A drone's frame is made of 16 mm thin-walled tubes held between pairs of flat plates. We need the piece that grips the tube, the same at all 28 places, so 1,680 a year.

Take the tube's axis as datum. The plates' inner faces lie 12 mm above and 12 mm below it. Two M3 bolts, 11 mm to each side, pass through both plates and draw them together. Two places have no lower plate; there the bolt heads bear on the piece. A 2 mm spring pin on the centre line locates the piece on the lower plate, and at some places also enters the tube's wall.

The plates are 31 mm wide across the tube, and the next grip may stand only 16 mm along it. The worst place sees 300 N across the tube. The pieces are slid along the tubes at assembly and must not score them. Outdoor use.

The bolts already pull the plates together, so the same pull can close the grip. I mill a block of 7075, 28 x 24 x 6 mm, bored 16.1 mm, and slit it 0.6 mm wide at mid-height. The slit is much wider than the 0.1 mm of play, so the jaws reach the tube before they meet.

One side is slit right through. On the other the slit stops short of the bore and leaves a web of 1.45 mm, or 1.35 mm where the bolt hole passes it. That web bends easily but keeps the two jaws together as one piece, which matters with 28 to thread on.

At 300 N the pressure is 300 / (16 x 5.2) = 3.6 MPa, so 6 mm of width is enough even for a thin tube. Chamfers of 0.4 mm at both mouths let it slide on without scoring. The pin is pressed into a 2 mm hole below the bore. Anodising protects the block outdoors.

The model, in build123d:

```python
"""Clamp. The tube's axis is the z axis, and +y points up, away from the lower plate."""

from build123d import *

TUBE_D = 16
M3_CLEAR = 3.2
CLAMP_W, CLAMP_H, CLAMP_T, CLAMP_CORNER, CLAMP_GAP, CLAMP_BOLTS = 28, 24, 6, 0.5, 0.6, 22
CLAMP_WEB = 1.5  # the jaws hang together by a web
CLAMP_BORE, CLAMP_LEAD_IN = TUBE_D + 0.1, 0.4
PIN_D = 2
LOW = (Align.CENTER, Align.CENTER, Align.MIN)
CUT = Mode.SUBTRACT


def block(x, y, z, mode=Mode.ADD):
    """A box between two values on each axis."""
    with Locations((sum(x) / 2, sum(y) / 2, sum(z) / 2)):
        Box(abs(x[1] - x[0]), abs(y[1] - y[0]), abs(z[1] - z[0]), mode=mode)


def bore(at, way, d, depth):
    """A flat-bottomed hole from a point, going the given way."""
    with Locations(Plane(at, z_dir=way)):
        Cylinder(d / 2, depth, align=LOW, mode=CUT)


with BuildPart() as clamp:
    with BuildSketch(Plane.XY.offset(-CLAMP_T / 2)):
        RectangleRounded(CLAMP_W, CLAMP_H, CLAMP_CORNER)
        Circle(CLAMP_BORE / 2, mode=CUT)
    extrude(amount=CLAMP_T)
    chamfer(clamp.edges().filter_by(GeomType.CIRCLE).filter_by(lambda edge: edge.radius > CLAMP_T), CLAMP_LEAD_IN)
    bore((0, 0, 0), (0, -1, 0), PIN_D, CLAMP_H)
    for side, root in ((1, 0), (-1, TUBE_D / 2 + CLAMP_WEB)):
        bore((side * CLAMP_BOLTS / 2, -CLAMP_H / 2, 0), (0, 1, 0), M3_CLEAR, CLAMP_H)
        block((side * root, side * CLAMP_W), (-CLAMP_GAP / 2, CLAMP_GAP / 2), (-CLAMP_T, CLAMP_T), CUT)

result = clamp.part
```
